Two of these sit on a plain upright steel shaft, 2.00 mm in diameter and chamfered to 1.4 mm at its tip. The lower one carries a turning beam; the upper one keeps the beam from lifting off.

Requirements:
- Pushed on by hand press from above, with no shoulder on the shaft to rest against.
- The lower one bears 0.17 N while the beam turns on its upper face. Drag should stay below 0.1 mN m.
- The beam weighs 17.5 g, and its arms may differ by 0.4 g at 76 mm from the axis. It must still rest level.
- The beam's bore is 2.25 mm.
- Room: 7 mm across, between nuts and screw heads. From the beam's top to the shaft's tip there are 5.5 mm, of which at least 1 mm stays free.
- Up to 50 °C, dry.
- 100,000 a year.

Balance decides how wide the running face must be. A mismatch of 0.4 g x 76 mm moves the beam's centre of mass by 1.74 mm. A collar 4.5 mm across keeps a flat 1.88 mm in radius after draft and a 0.3 mm edge rounding, so the beam stays level. Drag, at a friction of 0.25 and a mean radius of 1.5 mm, is about 0.06 mN m.

With no shoulder, grip alone holds the collar. The bore is 1.9 mm, so it stretches by 5% over the shaft, which soft polyethylene takes easily. I hold it to ±0.045 mm, because a looser bore could slip on a thin shaft. Grip after long heat is to be tested.

A length of 4 mm leaves 1.5 mm free above the beam. The bore's lower end has a 0.3 mm lead-in for pushing on.

The piece is injection moulded, parted and gated at the lower end, which keeps flash off the face the beam runs on.

The model, in OpenSCAD:

```openscad
// Collar.

$fn = 96;

DRAFT = 1;
COLLAR_D = 4.5;
COLLAR_L = 4;
COLLAR_EDGE = 0.3;
LEAD_IN = 0.3;
COLLAR_BORE = 1.9;  // soft push fit on the shaft, which holds about 30 N against the beam's 0.17

EDGE_STEPS = 24;
eps = 0.01;

// The collar without its bore.
module collar_blank() {
    edge_z = COLLAR_L - COLLAR_EDGE;
    edge_x = COLLAR_D / 2 - edge_z * tan(DRAFT) - COLLAR_EDGE / cos(DRAFT);

    rotate_extrude()
        polygon(concat(
            [[0, 0], [COLLAR_D / 2, 0]],
            [for (i = [0 : EDGE_STEPS])
                let (a = DRAFT + (90 - DRAFT) * i / EDGE_STEPS)
                [edge_x + COLLAR_EDGE * cos(a), edge_z + COLLAR_EDGE * sin(a)]],
            [[0, COLLAR_L]]
        ));
}

difference() {
    collar_blank();
    translate([0, 0, -eps])
        cylinder(h = COLLAR_L + 2 * eps, r = COLLAR_BORE / 2);
    translate([0, 0, -eps])
        cylinder(h = LEAD_IN + eps, r1 = COLLAR_BORE / 2 + LEAD_IN + eps, r2 = COLLAR_BORE / 2);
}
```
